- Body of a brushless motor that carries a ball-throwing wheel directly on its shaft.
- Datum: the mounting face, z toward the wheel. The beam there is 20 mm thick, with a 58 mm bore and four M5 clearance holes on a 76 mm circle.
- The ball pushes the wheel sideways with 1,600 N at z = 82.
- Front bearing: 6204 (47 × 14 mm), middle at z = 44, held by a 47 mm bore circlip. Outside it sits a 47 × 7 mm shaft seal.
- The rear bearing sits in an end cap, middle at z = −49.5. The cap has a 70 mm spigot and four M4 screws on a 79 mm circle.
- Stator: 70 mm across, bonded in, seated at z = −20.
- A 7 mm cable leaves sideways at z = −44.
- Room: the wheel's hub begins at z = 63; behind the beam the body passes a 106 mm slot.
- Rain. 200 a year.

With 1,600 N at z = 82, the front bearing takes 1,600 × 131.5 / 93.5 = 2.25 kN. The housing must hold it far forward and in line with the stator.

I turn it from 6061 bar and bore it from both ends. A nose 61 mm long carries bearing, circlip and seal to within 2 mm of the hub. The nose fits the beam's 58 mm bore, so the bore centres the motor and the screws needn't.

Where the nose leaves the beam, 2.25 kN at 24 mm is 54 N m. On 57 mm outside and 41 mm inside that is only about 4 MPa.

The body is 88 mm across, which leaves 9 mm of wall round the stator for the cap's M4 threads. The roof over the stator is 14 mm thick, which gives room for 11.5 mm of M5 thread from the front. A 10 mm side hole lets the cable out through a rubber bush.

The model, in FreeCAD:

```python
"""Motor housing."""

import math
import FreeCAD as App
import Part
from FreeCAD import Vector

PITCH = {3: 0.5, 4: 0.7, 5: 0.8, 6: 1, 8: 1.25, 10: 1.5, 12: 1.75}
TAP_DRILL = {3: 2.5, 4: 3.3, 5: 4.2, 6: 5, 8: 6.8, 10: 8.5}
BEARING_PRESS = 0.01
MOTOR_SEAT = 89
SPINE_TOP = 109
MOTOR_D, MOTOR_L, NOSE_D, NOSE_L, MOTOR_PCD, CAP_PCD = 88, 51, 58, 61, 76, 79
FRONT_BEARING = (20, 47, 14)
FRONT_SEAT = 37
STATOR_SEAT = -20
MOTOR_ROOF = -14
STATOR_D = 70
BORE_GROOVE = (49.5, 1.85)  # DIN 472
LEAD_HOLE = 10
LEAD_HOLE_Z = -44
UP = Vector(0, 0, 1)
DOWN = Vector(0, 0, -1)


def polar(radius, degrees):
    return radius * math.cos(math.radians(degrees)), radius * math.sin(math.radians(degrees))


def circle_of(diameter, count, start=0):
    return [polar(diameter / 2, start + k * 360 / count) for k in range(count)]


def turned(points):
    """A solid revolved about Z from its radius and z points."""
    corners = [Vector(r, 0, z) for r, z in points]
    section = Part.Face(Part.makePolygon([*corners, corners[0]]))
    return section.revolve(Vector(0, 0, 0), UP, 360)


def tapped(at, along, size, length):
    """A metric thread of that length; a blind one is drilled three pitches deeper."""
    return bore_room(at, along, TAP_DRILL[size], length + 3 * PITCH[size], size, length)


def bore_room(at, along, d, depth, tap=0, tap_depth=0):
    wide = max(d, tap) / 2
    thread = [(wide, tap_depth), (d / 2, tap_depth)] if tap else []
    room = turned([(0, -3), (wide, -3), *thread, (d / 2, depth), (0, depth + 0.3 * d)])
    room.Placement = App.Placement(Vector(*at), App.Rotation(UP, along))
    return room


def contour(start, *lands, edge=0.5, inside=False):
    """Radius and z along a turned face. A land is a diameter, its end, and the chamfers at its two ends if they aren't edge."""
    points, way = [], -1 if inside else 1
    for k, (d, end, *edges) in enumerate(lands):
        low, high = edges or (edge, edge)
        low *= k == 0 or way * (d - lands[k - 1][0]) > 2 * low
        high *= k == len(lands) - 1 or way * (d - lands[k + 1][0]) > 2 * high
        points += [(d / 2 - way * low, start), (d / 2, start + low)] if low else [(d / 2, start)]
        points += [(d / 2, end - high), (d / 2 - way * high, end)] if high else [(d / 2, end)]
        start = end
    return points


FORWARD = Vector(0, 1, 0)
MOTOR_SCREWS = circle_of(MOTOR_PCD, 4, 45)
CLIP_SEAT = FRONT_SEAT + FRONT_BEARING[2]
HOUSING = contour(-MOTOR_L, (MOTOR_D, 0), (NOSE_D - 0.04, SPINE_TOP - MOTOR_SEAT), (NOSE_D - 1, NOSE_L))
HOUSING_BORE = contour(-MOTOR_L, (STATOR_D + 0.05, STATOR_SEAT), (STATOR_D - 2, MOTOR_ROOF, 0, 0), (41, FRONT_SEAT), (FRONT_BEARING[1] - BEARING_PRESS, CLIP_SEAT, 0, 0),
                       (BORE_GROOVE[0], CLIP_SEAT + BORE_GROOVE[1]), (FRONT_BEARING[1], NOSE_L, 0, 0.5), inside=True)
CAP_SCREWS = circle_of(CAP_PCD, 4, 45)
HOUSING_BORES = [
    *[tapped((*at, 0), DOWN, 5, 11.5) for at in MOTOR_SCREWS],
    *[tapped((*at, -MOTOR_L), UP, 4, 9.5) for at in CAP_SCREWS],
    bore_room((0, -MOTOR_D / 2, LEAD_HOLE_Z), FORWARD, LEAD_HOLE, 11),
]


def make_motor_housing():
    housing = turned([*HOUSING, *HOUSING_BORE[::-1]])
    return housing.cut(HOUSING_BORES)


result = make_motor_housing()
Part.show(result)
```
